The equipment box of an outdoor robot is a welded sheet steel body. This part closes its rear below a recessed air groove. Heights are from the underside of the floor, sideways positions from the middle, seen from behind.

- The floor runs 92 mm past the side walls and narrows there from 524 mm to 360 mm. This part stands on that edge.
- At 87 mm the groove begins. Its back wall is in line with the ends of the side walls, and the space between must be closed against rain.
- Fittings in the rear face:
  - two ultrasonic probes, M20, 55 mm left and right, 42 mm up
  - a charging socket, M20, 125 mm left, 42 mm up
  - two aerials, M8, 105 and 150 mm right, 28 mm up
- Two closed grommets, for holes of 8 mm, sit in the bottom of the groove, 105 mm left and right and 13 mm forward of the rear face.
- People push plugs in by hand.
- 40 a year, painted with the box.

The part has four flat faces: the rear wall, two bevels that follow the floor's edge, and a ledge on top that forms the bottom of the groove. All three others share an edge with the rear wall, so one blank makes them with three bends. Only the two seams between ledge and bevels are left to weld, besides the joints to the box.

It is 1.5 mm DC01, which folds without cracking and welds to a steel body. The bends on three sides stiffen the rear wall where plugs are pushed in.

The round holes are laser-cut with the blank: 20.4 mm for the M20 fittings and 8.4 mm for the aerials, so each drops in and is held by a nut from inside. Two more holes of 8 mm in the ledge take closed grommets. The long free edges are brushed before the coat, while the weld roots stay square.

The model, in CadQuery:

```python
"""Rear lower end, where it sits on the robot: x runs forward, y to the left and z up from the ground, so the underside of the floor is at z = 340."""

from math import atan2, cos, hypot, pi, sin, tan
import cadquery as cq

SEAM, BUTT = 0.1, 0.02  # root gaps of sheet metal welds: within a piece, and a side between two
SKIN = 1.5
BOX_Y = 262  # half the width
BOX_BOTTOM = 340  # underside of the floor
SIDE_X = -331
REAR_END = (-423, 180)  # x and half width of the end face
GROOVE = 427
LEDGE_HOLES, LEDGE_HOLE = [(-410, 105)], 8
SONAR_AT, SONAR_D = (55, 382), 20
CHARGE_AT = (125, 382)
WHIP_Y = (-150, -105)
WHIP_Z = 368

END_X, END_Y = REAR_END
BEND = 2 * SKIN  # outer radius of the bends; the inner one is SKIN
run, rise = SIDE_X - END_X, BOX_Y - END_Y
length = hypot(run, rise)
turn = atan2(run, rise)  # angle of the bend between end face and bevel
setback = BEND * tan(turn / 2)
flat_y = END_Y - setback  # half width of the flat end face
bottom = BOX_BOTTOM + SKIN + BUTT
bend_z = GROOVE - BEND


def on_bevel(along, depth):
    """Seen from above: a point along the left bevel from the end face, at a depth under its outside."""
    return (
        END_X + (along * run + depth * rise) / length,
        END_Y + (along * rise - depth * run) / length,
    )


def on_bend(radius, angle):
    """Seen from above: a point on the bend between the end face and the left bevel."""
    return END_X + BEND - radius * cos(angle), flat_y + radius * sin(angle)


# End face, with the bend to the ledge above it
mid = cos(pi / 4)
body = (
    cq.Workplane("XZ")
    .moveTo(END_X, bottom)
    .lineTo(END_X, bend_z)
    .threePointArc((END_X + BEND - BEND * mid, bend_z + BEND * mid), (END_X + BEND, GROOVE))
    .lineTo(END_X + BEND, GROOVE - SKIN)
    .threePointArc((END_X + BEND - SKIN * mid, bend_z + SKIN * mid), (END_X + SKIN, bend_z))
    .lineTo(END_X + SKIN, bottom)
    .close()
    .extrude(flat_y, both=True)
)

# Bevels and their bends
bend = (
    cq.Workplane("XY", origin=(0, 0, bottom))
    .moveTo(*on_bend(BEND, 0))
    .threePointArc(on_bend(BEND, turn / 2), on_bend(BEND, turn))
    .lineTo(*on_bend(SKIN, turn))
    .threePointArc(on_bend(SKIN, turn / 2), on_bend(SKIN, 0))
    .close()
    .extrude(bend_z - bottom)
)
bevel_end = length - SKIN * tan((pi / 2 - turn) / 2) - BUTT
bevel = (
    cq.Workplane("XY", origin=(0, 0, bottom))
    .polyline([
        on_bevel(setback, 0),
        on_bevel(bevel_end, 0),
        on_bevel(bevel_end, SKIN),
        on_bevel(setback, SKIN),
    ])
    .close()
    .extrude(GROOVE - SKIN - SEAM - bottom)
)
for part in (bend, bevel):
    body = body.union(part).union(part.mirror("XZ"))

# Ledge, open along the bevels for welding
ledge_x = (END_X + BEND, SIDE_X - BUTT)
ledge_y = [END_Y + ((x - END_X) * rise - (SKIN + SEAM) * length) / run for x in ledge_x]
ledge = (
    cq.Workplane("XY", origin=(0, 0, GROOVE))
    .polyline([
        (ledge_x[0], -ledge_y[0]),
        (ledge_x[1], -ledge_y[1]),
        (ledge_x[1], ledge_y[1]),
        (ledge_x[0], ledge_y[0]),
    ])
    .close()
    .extrude(-SKIN)
)
body = body.union(ledge)


def end_holes(points, d):
    """Holes through the end face at (y, z)."""
    return (
        cq.Workplane("YZ", origin=(END_X - 1, 0, 0))
        .pushPoints(points)
        .circle(d / 2)
        .extrude(SKIN + 2)
    )


ledge_holes = (
    cq.Workplane("XY", origin=(0, 0, GROOVE + 1))
    .pushPoints([(x, s * y) for x, y in LEDGE_HOLES for s in (-1, 1)])
    .circle(LEDGE_HOLE / 2)
    .extrude(-SKIN - 2)
)

result = (
    body.cut(ledge_holes)
    .cut(end_holes([(s * SONAR_AT[0], SONAR_AT[1]) for s in (-1, 1)], SONAR_D + 0.4))
    .cut(end_holes([(y, WHIP_Z) for y in WHIP_Y], 8.4))
    .cut(end_holes([CHARGE_AT], 20.4))
)
```
